Please design the hinge pin for the toggle links, 20,000 a year. It stands upright through a stack. Zero is the underside of the lower link.

- 0 to 1.9 mm: lower link, 4.00 mm eye. The pin must sit fast here.
- 2.3 to 12.3 mm: PTFE-lined bush, 4 mm bore, running dry. The pin turns in it by up to 62°.
- 12.7 to 14.6 mm: upper link, 4.00 mm eye, put on last and by hand.
- Above that: a DIN 6799 E-clip, size 3.2, 0.6 mm thick.

Housing plates lie 2.5 mm below zero and 17.1 mm above it, and the pin must touch neither. During assembly the lower link rests on its pins.

In a normal grip the bush loads the pin with up to 456 N, shared by the two links. No lubricant is allowed, and the air can be damp.

A dry bush needs a hard, smooth pin that cannot rust. I use stainless 420, cold headed for the quantity, then grooved, hardened and ground.

The head is 6 mm across and 2 mm high. The link can stand on it, and 0.5 mm is left to the plate. The first 1.9 mm of shank is 4.02 mm, a press fit in the lower link, so the pin turns only in the bush. The rest is 3.97 mm, which runs freely and lets the upper link slide on.

The clip's groove starts at 14.7 mm, which gives the links 0.1 mm of play. The pin ends at 16.35 mm, clear of the upper plate by 0.75 mm.

Each link takes 228 N, 6.35 mm from the bush's middle. With the load spread along the bush, the bending moment is 228 × 3.85 = 878 N mm, or 143 MPa in the shank.

The model, in build123d:

```python
"""Link pin. The shank stands on z = 0, and begins with the seat that is pressed into the lower link."""

from build123d import *

LEAD = 0.3  # lead-in chamfer of holes and shaft ends
PIN_PLAY = 0.03  # running clearance, taken off the shafts
KNUCKLE_H = 10.6
LINK_T = 1.9
LINK_GAP = 0.1
PIN_D, PIN_HEAD_D, PIN_HEAD_H = 4, 6, 2
PIN_PRESS = 0.02  # both pins are pressed into the lower link, so that they turn in the bushes and never in the eyes
ECLIP_GROOVE_D = 3.2
ECLIP_GROOVE_W = 0.65
PIN_END = 1
LINK_Z = KNUCKLE_H / 2 + LINK_GAP
PIN_Z = -LINK_Z - LINK_T  # the underside of the lower link, measured from the bush's middle
PIN_GRIP = LINK_GAP - 2 * PIN_Z
PIN_L = PIN_GRIP + ECLIP_GROOVE_W + PIN_END
UP = (Align.CENTER, Align.CENTER, Align.MIN)
DOWN = (Align.CENTER, Align.CENTER, Align.MAX)

with BuildPart() as pin:
    Cylinder(PIN_HEAD_D / 2, PIN_HEAD_H, align=DOWN)
    Cylinder((PIN_D + PIN_PRESS) / 2, LINK_T, align=UP)
    Cylinder((PIN_D - PIN_PLAY) / 2, PIN_L, align=UP)
    ends = pin.edges().filter_by(GeomType.CIRCLE).sort_by(Axis.Z)
    chamfer([ends[0], ends[-1]], LEAD)
    with BuildSketch(Plane.XY.offset(PIN_GRIP)):
        Circle(PIN_D / 2)
        Circle(ECLIP_GROOVE_D / 2, mode=Mode.SUBTRACT)
    extrude(amount=ECLIP_GROOVE_W, mode=Mode.SUBTRACT)

result = pin.part
```
